Books weighing up to 8 kg lie on the open shelf of a bedside table, which fills a frame of four painted rails and should look like one surface with them. The rails have rims 396 mm apart from front to back and 446 mm apart from side to side, with a ledge 24 mm wide inside each rim that may be cut up to 12 mm deep to suit the shelf; at the corners four legs, with inner edges rounded 1.5 mm, reach in so that they stand 302 mm and 352 mm apart. Humidity in the room goes from 35% to 65%, and 3,000 shelves are made a year.

Solid wood 396 mm across the grain would move more than 4 mm over the year and open a line at the rims. MDF hardly moves, so it can be glued tight on all sides, sanded flush with the rails and painted with them.

A thickness of 9 mm is enough. Taken as a strip over the 348 mm between two ledges, it sags about 1 mm with 8 kg in the middle, and the other two rails reduce that.

The outline is 396 x 446 mm, with no play at the rims, where a gap would show. Each corner is notched for a leg, with 0.2 mm left for glue. The notches keep a 2 mm radius from the router cutter, which the legs' rounded edges just clear. Sizing and notching are one router job from sheet.

The model, in OpenSCAD:

```openscad
// Shelf. Glued tight against the rims of the rails, then sanded flush and painted with them as one surface.

$fn = 96;

BASE_D = 412;
BASE_W = 462;
LEG = 55;
SHELF_SETBACK = 2;
SHELF_T = 9;
SHELF_RIM = 6;
NOTCH_R = 2;
FIT = 0.2;  // play for glue
SIDE_SPAN = BASE_D - 2 * LEG;
CROSS_SPAN = BASE_W - 2 * LEG;
SHELF_D = BASE_D - 2 * (SHELF_SETBACK + SHELF_RIM);
SHELF_W = BASE_W - 2 * (SHELF_SETBACK + SHELF_RIM);

linear_extrude(SHELF_T)
    offset(r = -NOTCH_R) offset(delta = NOTCH_R)
        union() {
            square([SHELF_D, CROSS_SPAN - 2 * FIT], center = true);
            square([SIDE_SPAN - 2 * FIT, SHELF_W], center = true);
        }
```
